Design the terminal that takes 630 A from a 240 mm² copper conductor to a switchgear bushing, inside a rubber-insulated connector. In a fault it carries 35 kA for 1 s, starting at 90 °C.

Datum: the axis of the M16 stud that clamps it.
- The bushing's contact and a 32 mm washer press on two faces, 16 mm apart, with 23 kN.
- Round the stud, the conductive rubber slot is 17 mm wide and 42 across. Above the axis a rubber land of 19.25 mm radius must press on the rim.
- Below 26 mm the slot widens to a chamber 50 mm across at about 70, which ends at 108 mm. Crimping lengthens the barrel by up to 6 mm.
- Barrel to DIN 46235: bore 21.5 mm, outside 29, to suit the fitters' dies.

The rubber is pushed over it, so nothing may cut. 20,000 a year.

The barrel's sizes are given, and they leave 297 mm² of copper: 2.1 A/mm² at 630 A. The fault, at 118 A/mm², warms it by 324.5 × (exp((118/226)²) − 1), about 100 K. The palm should be no weaker.

A palm flattened from the same tube would keep only 170 mm² beside a 17 mm hole. So the lug is hot forged in ETP copper, with a palm 40 mm across and 14 thick. With its pads it has about 344 mm² there. Cutting it from a solid block would waste two thirds of the copper.

Raised pads bring the faces to 16 mm apart. They are machined flat and 33 mm across, so the 32 mm washer's rim lies on copper, at 23,000/577 = 40 MPa. The rim, 20 mm in radius, presses up to 0.75 mm into the land.

The barrel ends at 101 mm, which leaves 7 for its growth. The palm's sides have 5° of draft and 2 mm edges, which suit the dies and spare the rubber. Tin protects the contact faces.

The part in CadQuery (millimetres):

```python
"""Lug."""

import cadquery as cq

PALM_R, PALM_T, PALM_END, PALM_HOLE, PALM_DRAFT, PALM_EDGE = 20, 14, -65, 17, 5, 2
PAD_R, PAD_Z, FORGE_STOCK = 17.5, 8, 1  # raised contact faces, wider than the washer
BARREL_R, BARREL_TOP, BARREL_END = 14.5, -40, -101
BARREL_BORE, BARREL_DEPTH, BARREL_POINT, BARREL_CHAMFER = 21.5, 60, 3.9, 1


def turned(*corners):
    """A solid of revolution about Y, from the corners of its half section."""
    return cq.Workplane("XY").polyline(corners).close().revolve(360, (0, 0), (0, 1))


def lug_forging():
    """Palm and solid barrel, with stock on the contact pads and on the barrel's end."""
    pad_h, end, shoulder = PAD_Z + FORGE_STOCK - PALM_T / 2, BARREL_END - FORGE_STOCK, BARREL_TOP + 10
    outline = (
        cq.Sketch()
        .segment((-PALM_R, 0), (-PALM_R, -PALM_R))
        .segment((0, PALM_END))
        .segment((PALM_R, -PALM_R))
        .segment((PALM_R, 0))
        .arc((PALM_R, 0), (0, PALM_R), (-PALM_R, 0))
        .assemble()
        .vertices("not >Y")
        .fillet(6)
    )
    pad = cq.Solid.makeCone(PAD_R, PAD_R - pad_h, pad_h, pnt=cq.Vector(0, 0, PALM_T / 2))
    palm = (
        cq.Workplane("XY")
        .placeSketch(outline)
        .extrude(PALM_T / 2, taper=PALM_DRAFT)
        .faces(">Z")
        .edges()
        .fillet(PALM_EDGE)
        .union(cq.Workplane(obj=pad))
        .mirror("XY", union=True)
    )
    barrel = (
        turned((0, end - 2), (BARREL_R, end), (BARREL_R, BARREL_TOP), (PALM_T / 2 - 1, shoulder), (0, shoulder))
        .edges("%CIRCLE")
        .edges(">>Y[-2]")
        .fillet(4)
        .edges("%CIRCLE")
        .edges("<Y")
        .fillet(2)
    )
    return palm.union(barrel)


bore, floor = BARREL_BORE / 2, BARREL_END + BARREL_DEPTH
pad_stock = cq.Workplane("XY", origin=(0, 0, PAD_Z)).circle(PALM_R).extrude(2 * FORGE_STOCK)
palm_hole = cq.Workplane("XY").circle(PALM_HOLE / 2).extrude(PALM_T, both=True)

# the barrel's end is faced and bored in one cut
barrel_cut = turned(
    (0, BARREL_END - 5), (PALM_R, BARREL_END - 5), (PALM_R, BARREL_END),
    (bore + BARREL_CHAMFER, BARREL_END), (bore, BARREL_END + BARREL_CHAMFER),
    (bore, floor), (0, floor + BARREL_POINT))

result = (
    lug_forging()
    .cut(pad_stock)
    .cut(pad_stock.mirror("XY"))
    .cut(palm_hole)
    .cut(barrel_cut)
)
```
